Needed: 200 small gears a year, each carrying a gearmotor's torque to a crank wheel in a robot thumb.

Measure from the motor's mounting face, along its shaft. The 3 mm shaft ends at 6.3 mm; its last 3.7 mm have two flats, 2 mm apart. The wall that holds the motor ends at 3.2 mm. The wheel lies from 3.4 to 6.7 mm, with its axis 15 mm away. It has 47 teeth, module 0.5, pressure angle 20° and a profile shift of -0.3. From 7.0 to 9.0 mm there is a fixed bronze bush with a 4.5 mm bore. From 9.3 mm on, another gear's rim passes 2.9 mm from your axis.

The joint needs a reduction of about 3.6. The motor gives 0.25 N m, and 0.4 N m at its peak, in both directions. The gears are greased and work indoors.

A centre distance of 15 mm at module 0.5 means 60 teeth in all, so 13 remain here and the ratio is 3.62. Thirteen plain teeth would be undercut. A shift of +0.3 avoids that and matches the wheel's -0.3, so the distance stays at 15 mm.

At the peak the teeth carry 0.4 N m / 3.25 mm = 123 N. Bending is about 123 / (3.3 x 0.5 x 0.33) = 226 MPa. I hob the teeth in 16MnCr5 and case-harden them against wear.

The motor's shaft shouldn't take that force alone. A ground hub of 4.47 mm therefore runs in the bush, directly beside the 3.3 mm wide teeth. The part ends flush with the bush at 9.0 mm, before the other gear.

The hole is broached right through to the shaft's shape, with two flats. It centres the gear and drives it over 2.9 mm of shaft.

The model, in CadQuery:

```python
"""Pinion."""

import math
import cadquery as cq

RUNNING = 0.03
MODULE = 0.5
PINION_Z = 13
SHIFT = 0.3
BACKLASH = 0.04
GEAR_X = 11.1
GEAR_W = 3.3
PINION_HUB = 4.5
PILLAR_X = 14.7
PILLAR_T = 2
THUMB_TANG = 2


def polar(radius, degrees):
    return radius * math.cos(math.radians(degrees)), radius * math.sin(math.radians(degrees))


def gear_outline(teeth, shift=0):
    """Involute teeth of 20 degrees, the first one on +x."""
    pressure = math.radians(20)
    pitch = MODULE * teeth / 2
    base, tip, root = pitch * math.cos(pressure), pitch + MODULE * (1 + shift), pitch - MODULE * (1.25 - shift)
    on_base = (math.pi / 2 + 2 * shift * math.tan(pressure)) / teeth - BACKLASH / 2 / pitch + math.tan(pressure) - pressure

    def half(radius):
        roll = math.acos(min(1, base / radius))
        return math.degrees(on_base - math.tan(roll) + roll)

    wheel = cq.Workplane("XY")
    for k in range(teeth):
        before, after = ([polar(r, k * 360 / teeth + s * half(r)) for r in (root, (root + tip) / 2, tip)] for s in (-1, 1))
        wheel = wheel.lineTo(*before[0]) if k else wheel.moveTo(*before[0])
        wheel = (
            wheel.threePointArc(before[1], before[2])
            .lineTo(*after[2])
            .threePointArc(after[1], after[0])
        )
    return wheel.close()


def tang_outline():
    """The hole for a 3 mm shaft with two flats."""
    flat = THUMB_TANG / 2
    side = [(flat, -1.14), (flat, 1.14), (0.55, 1.42), (0, 1.53), (-0.55, 1.42)]
    return side + [(-x, -y) for x, y in side]


PINION_L = PILLAR_X + PILLAR_T - GEAR_X


def make_pinion():
    """Its hub runs in the fixed bush, close beside the teeth.
    z = 0 is the teeth's face toward the motor, 3.4 mm along the shaft from the motor's mounting face;
    GEAR_X and PILLAR_X count from 7.7 mm behind that mounting face."""
    hub = cq.Workplane("XY").circle((PINION_HUB - RUNNING) / 2).extrude(PINION_L).faces(">Z").edges().chamfer(0.2)
    shaft = cq.Workplane("XY").polyline(tang_outline()).close().extrude(PINION_L)
    return gear_outline(PINION_Z, SHIFT).extrude(GEAR_W).union(hub).cut(shaft)


result = make_pinion()
```
